- Marks a tapping holder as the floating kind: it must be blue, and the colour must not flake in coolant.
- Also shields two 2.5 mm breather holes from the coolant jet; air must still get out.
- Sits on a 39.96 mm seat, against a shoulder 46 mm across with a 0.5 mm corner radius. Breather holes are 13.5 mm from the shoulder.
- Kept by a 1.5 mm wire ring, 41.5 outside, its centre 33.25 mm from the shoulder.
- Goes on over an M40 thread; comes off by hand for yearly greasing.
- Carries no working load. Largest diameter 55 mm.
- Quantity: 3,000 a year.

With no load to carry, colour decides the material: 6061-T6 can be anodised and dyed, so the blue lies in the surface instead of on it. Tube is the natural stock, since most of the middle is air.

The bore is 40.1 mm. That passes the M40 thread and leaves 0.07 mm a side on the seat, through which the breathers vent. Inside, a recess 42 mm across and 22 mm long gives them 1 mm of height. A 0.5 mm chamfer at the top clears the shoulder's radius, so the sleeve lies flat.

It is 32.5 mm long and ends at the wire ring. The outside continues the 46 mm shoulder, then tapers over the last 6 mm to 42, just covering the ring. Two grooves, 6 mm wide and 0.6 deep, give fingers a hold; 1.4 mm of wall remains beneath them.

The model, in FreeCAD:

```python
"""Sleeve."""

import math

import FreeCAD as App
import Part
from FreeCAD import Vector

EDGE, ROOT_R = 0.3, 0.5  # broken edges, inside corners
FLANGE_D = 46
BARREL_END = -51
SEAT_D = 40
UNDERCUT_W = 2
BORE_STEP = -62.5
VENT_Z = BORE_STEP - UNDERCUT_W
SLEEVE_L, SLEEVE_TIP_D, SLEEVE_CONE_L = 32.5, 42, 6
GRIP_D, GRIP_W, GRIP_FLANK, GRIP_Z = 44.8, 6, 40, (-8.3, -18.8)
SLEEVE_BORE = SEAT_D + 0.1
RECESS_D, RECESS_L = 42, 22  # keeps coolant off the vents

rim = FLANGE_D / 2
bore = SLEEVE_BORE / 2

# half section as (radius, z), from the top of the bore outwards and down
section = [
    (bore, -ROOT_R),  # clears the radius under the body's shoulder
    (bore + ROOT_R, 0),
    (rim - EDGE, 0),
    (rim, -EDGE),
]

grip_r = GRIP_D / 2
flank = (rim - grip_r) / math.tan(math.radians(GRIP_FLANK))
for z in GRIP_Z:
    section += [
        (rim, z + GRIP_W / 2),
        (grip_r, z + GRIP_W / 2 - flank),
        (grip_r, z - GRIP_W / 2 + flank),
        (rim, z - GRIP_W / 2),
    ]

section += [
    (rim, SLEEVE_CONE_L - SLEEVE_L),
    (SLEEVE_TIP_D / 2, -SLEEVE_L),
    (bore + EDGE, -SLEEVE_L),
    (bore, EDGE - SLEEVE_L),
]

recess_z = VENT_Z - BARREL_END
section += [
    (bore, recess_z - RECESS_L / 2),
    (RECESS_D / 2, recess_z - RECESS_L / 2),
    (RECESS_D / 2, recess_z + RECESS_L / 2),
    (bore, recess_z + RECESS_L / 2),
]

points = [Vector(r, 0, z) for r, z in section]
profile = Part.Face(Part.makePolygon(points + points[:1]))
sleeve = profile.revolve(Vector(0, 0, 0), Vector(0, 0, 1), 360)

result = sleeve
Part.show(result)
```
